This propeller fits over the outer rotor of a flooded thruster motor. Datum: the rotor's back face, forward positive.

- Rotor: 36 mm across, reaching 32.4 mm forward. In its back face: M3 threads at radius 10, at 0 and 180°; 4 mm driving holes at 60 and 240°; 3.2 mm water holes at 120 and 300°. A 9 mm boss stands 7 mm to the rear.
- Fixed pod: 40 mm across, starting 31.1 mm forward.
- Tail cone: 40 mm across, starting 3.3 mm to the rear and hollow behind the screws.
- Duct: throat radius 39 mm.

It must give 74 N ahead at 4,500 rpm with 0.7 N m, run astern at 61 N, and stand 0.9 N m. Positive rotation drives it forward. Cooling water should pass along the rotor's outside. Dealers replace it with a screwdriver. Sea water, 4,000 a year.

Twisted blades on a cup are a moulding job, and PC-ABS is tough enough. Each of three blades takes about 26 N near 31 mm radius. At the 3.6 mm root that bends it to about 10 MPa, and a 1.5 mm blend should hold the corner near 15.

At 74 N the water passes at about 4.6 m/s. The pitch of 82 mm at the hub and 74 mm at the tip advances 5.6 to 6.2 m/s at 4,500 rpm, which leaves slip for thrust. Both blade edges are round, for running astern. A 77 mm diameter clears the throat by 0.5 mm.

The hub is 40.4 mm across, in line with pod and cone. Twelve ribs inside centre it on the rotor, and water runs between them to ports in the 2.2 mm floor.

Two 3.7 mm pegs take the torque. At 0.9 N m each carries 45 N, or 4 MPa in shear, so the two screws only clamp and take the pull astern.

The model, in FreeCAD:

```python
"""Propeller. Forward is +z, and the rotor's back face, the brief's datum, lies at z = -29.6."""

import math
import FreeCAD as App
import Part
from FreeCAD import Vector

DRAFT, ROUND_DRAFT = 0.6, 1  # degrees along a mould's pull: in general, and on the hub's round walls
LEAN = math.tan(math.radians(ROUND_DRAFT))
WALL, ROOT = 2.2, 0.6  # of mouldings, and the radius of their inside corners
LEAD = 0.3
SLIP, PLAY = 0.1, 0.2  # small reliefs, and the play on the diameter of moulded pilots
M3_CLEAR = 3.4
DUCT_L = 43
POD_R = 20
TUBE_REAR_Z = -22.5
RIM_EDGE = 0.8
BUSH_FLANGE_T = 1
WASHER_T = 1
CAN_D = 36
WASHER_Z, WASHER_BED = TUBE_REAR_Z - BUSH_FLANGE_T - WASHER_T, 0.1
ROTOR_Z = WASHER_Z - WASHER_BED  # its thrust face
ROTOR_T = 5
ROTOR_BOSS_D = 9
ROTOR_BACK_Z = ROTOR_Z - ROTOR_T
ROTOR_HOLE_R = 10
FLUSH_D = 3.2
DRIVE_ANGLES, FLUSH_ANGLES = (60, 240), (120, 300)
PROP_R, BLADES, BLADE_ANGLE = 38.5, 3, 25
BLADE_ROWS = [(12, -3.4, 15, 5.7), (21, -6, 12.2, 4.3), (30, -8.6, 8.8, 2.9), (39, -11.2, 4, 1.6)]
BLADE_Z, BLADE_PITCH, CAMBER = (-22, -19), (82, 74), 0.03  # at the hub and at the tip
BLADE_BLEND = 1.5  # at the root, where full thrust gives about 15 MPa
CUP_R, CUP_FRONT_Z, CUP_SPLIT_Z = 20.2, 0.7, -19
CUP_SLOT_R, CUP_RIBS, CUP_RIB_W = 18.25, 12, 1.6
CUP_PORT_R, CUP_PORT_ARC = 16.6, 14  # through the floor, one for each slot between the ribs
DRIVE_PEG_D = 3.7
DRIVE_PEG_L = 2.5

ORIGIN, AXIS = Vector(0, 0, 0), Vector(0, 0, 1)


def ring(shape, angles):
    """Copies of a shape, turned about z."""
    return [shape.rotated(ORIGIN, AXIS, a) for a in angles]


def polar_angles(count, start=0):
    return [start + k * 360 / count for k in range(count)]


def turned(*points, arc=360):
    """A body of revolution about z from (radius, z) corners; a third number rounds that corner."""
    corners = [Vector(point[0], 0, point[1]) for point in points]
    body = Part.Face(Part.makePolygon(corners + corners[:1])).revolve(ORIGIN, AXIS, arc)
    for r, z, corner in [point for point in points if len(point) == 3]:
        rim = [e for e in body.Edges
               if len(e.Vertexes) == 1 and e.Vertexes[0].Point.distanceToPoint(Vector(r, 0, z)) < 1e-5]
        body = body.makeFillet(corner, rim)
    return body


def blade_z(x, y):
    """The helical middle surface of the blade on +x; pitch and rake change along the radius."""
    along = (x - POD_R) / (PROP_R - POD_R)
    level, pitch = (a + (b - a) * along for a, b in (BLADE_Z, BLADE_PITCH))
    return level + pitch * math.atan2(y, x) / math.tau


def blade_section(x, rear, front, thick):
    """A cambered foil across the blade, round at both edges so that it works both ways."""
    points = []
    for k in range(20):
        across, up = -math.sin(k * math.tau / 20), math.cos(k * math.tau / 20)
        y = (rear + front) / 2 + across * (front - rear) / 2
        points.append(Vector(x, y, blade_z(x, y) + CAMBER * (front - rear) * up * up + up * thick / 2))
    foil = Part.BSplineCurve()
    foil.interpolate(Points=points, PeriodicFlag=True, Parameters=[float(k) for k in range(21)])
    first, last = foil.FirstParameter, foil.LastParameter
    middle = foil.parameterAtDistance(foil.length() / 2, first)
    return Part.Wire([foil.toShape(first, middle), foil.toShape(middle, last)])


def rib_section(z, width):
    r, half = (CAN_D + PLAY + CUP_RIB_W) / 2, width / 2
    return Part.makePolygon([
        Vector(r - half, -half, z),
        Vector(r + half, -half, z),
        Vector(r + half, half, z),
        Vector(r - half, half, z),
        Vector(r - half, -half, z),
    ])


def make_propeller():
    back = ROTOR_BACK_Z - WALL
    depth = CUP_FRONT_Z - ROTOR_BACK_Z

    # Hub
    hub = turned(
        (0, back),
        (CUP_R - (CUP_SPLIT_Z - back) * LEAN, back, RIM_EDGE),
        (CUP_R, CUP_SPLIT_Z),
        (CUP_R - (CUP_FRONT_Z - CUP_SPLIT_Z) * LEAN, CUP_FRONT_Z),
        (0, CUP_FRONT_Z),
    )

    # Blades, blended into the hub
    blade = Part.makeLoft([blade_section(*row) for row in BLADE_ROWS], True, False, False, 8)
    seam_angle = BLADE_ANGLE - 180 / BLADES  # between two blades
    core = Part.makeCylinder(POD_R, 2 * DUCT_L, Vector(0, 0, -DUCT_L)).rotated(ORIGIN, AXIS, seam_angle)
    blades = core.multiFuse(ring(blade, polar_angles(BLADES, BLADE_ANGLE)))
    roots = [e for e in blades.Edges
             if e.Vertexes and all(abs(math.hypot(v.X, v.Y) - POD_R) < 0.01 and abs(v.Z) < DUCT_L - 1
                                   for v in e.Vertexes)]
    blades = blades.makeFillet(BLADE_BLEND, roots)
    envelope = Part.makeCylinder(PROP_R, 2 * (CUP_SPLIT_Z - ROTOR_BACK_Z), Vector(0, 0, ROTOR_BACK_Z))
    blades = blades.common(envelope.rotated(ORIGIN, AXIS, seam_angle))
    prop = hub.fuse(blades).removeSplitter()

    # Cup with ribs, between which water passes the rotor to the ports in the floor
    prop = prop.cut(turned(
        (0, ROTOR_BACK_Z),
        (CUP_SLOT_R, ROTOR_BACK_Z, ROOT),
        (CUP_SLOT_R + depth * LEAN, CUP_FRONT_Z),
        (0, CUP_FRONT_Z),
    ))
    rib_h = depth - WALL
    rib = Part.makeLoft([
        rib_section(ROTOR_BACK_Z, CUP_RIB_W),
        rib_section(ROTOR_BACK_Z + rib_h, CUP_RIB_W - 2 * rib_h * math.tan(math.radians(DRAFT))),
    ], True, True)
    prop = prop.multiFuse(ring(rib, polar_angles(CUP_RIBS))).removeSplitter()
    port = turned(
        (CUP_PORT_R, back),
        (CUP_SLOT_R - SLIP, back),
        (CUP_SLOT_R, ROTOR_BACK_Z + ROOT),
        (CUP_PORT_R - SLIP, ROTOR_BACK_Z + ROOT),
        arc=CUP_PORT_ARC,
    )
    prop = prop.cut(ring(port, polar_angles(CUP_RIBS, 180 / CUP_RIBS - CUP_PORT_ARC / 2)))

    # Driving pegs and holes
    peg = Part.makeCylinder(DRIVE_PEG_D / 2, DRIVE_PEG_L, Vector(ROTOR_HOLE_R, 0, ROTOR_BACK_Z))
    peg = peg.makeChamfer(LEAD, [e for e in peg.Edges if e.BoundBox.ZMin > ROTOR_BACK_Z + DRIVE_PEG_L - 0.01])
    prop = prop.multiFuse(ring(peg, DRIVE_ANGLES)).removeSplitter()

    boss_r, sink_r = (ROTOR_BOSS_D + PLAY) / 2, ROTOR_BOSS_D / 2 + 2 * LEAD
    sink_h = sink_r - boss_r  # at 90 degrees
    boss_hole = Part.makeCylinder(boss_r, WALL, Vector(0, 0, back))
    boss_sink = Part.makeCone(boss_r, sink_r, sink_h, Vector(0, 0, ROTOR_BACK_Z - sink_h))
    screw_hole = Part.makeCylinder(M3_CLEAR / 2, WALL, Vector(ROTOR_HOLE_R, 0, back))
    flush_hole = Part.makeCylinder(FLUSH_D / 2, WALL, Vector(ROTOR_HOLE_R, 0, back))
    holes = [boss_hole, boss_sink] + ring(screw_hole, polar_angles(2)) + ring(flush_hole, FLUSH_ANGLES)
    return prop.cut(holes).removeSplitter()


result = make_propeller()
Part.show(result)
```
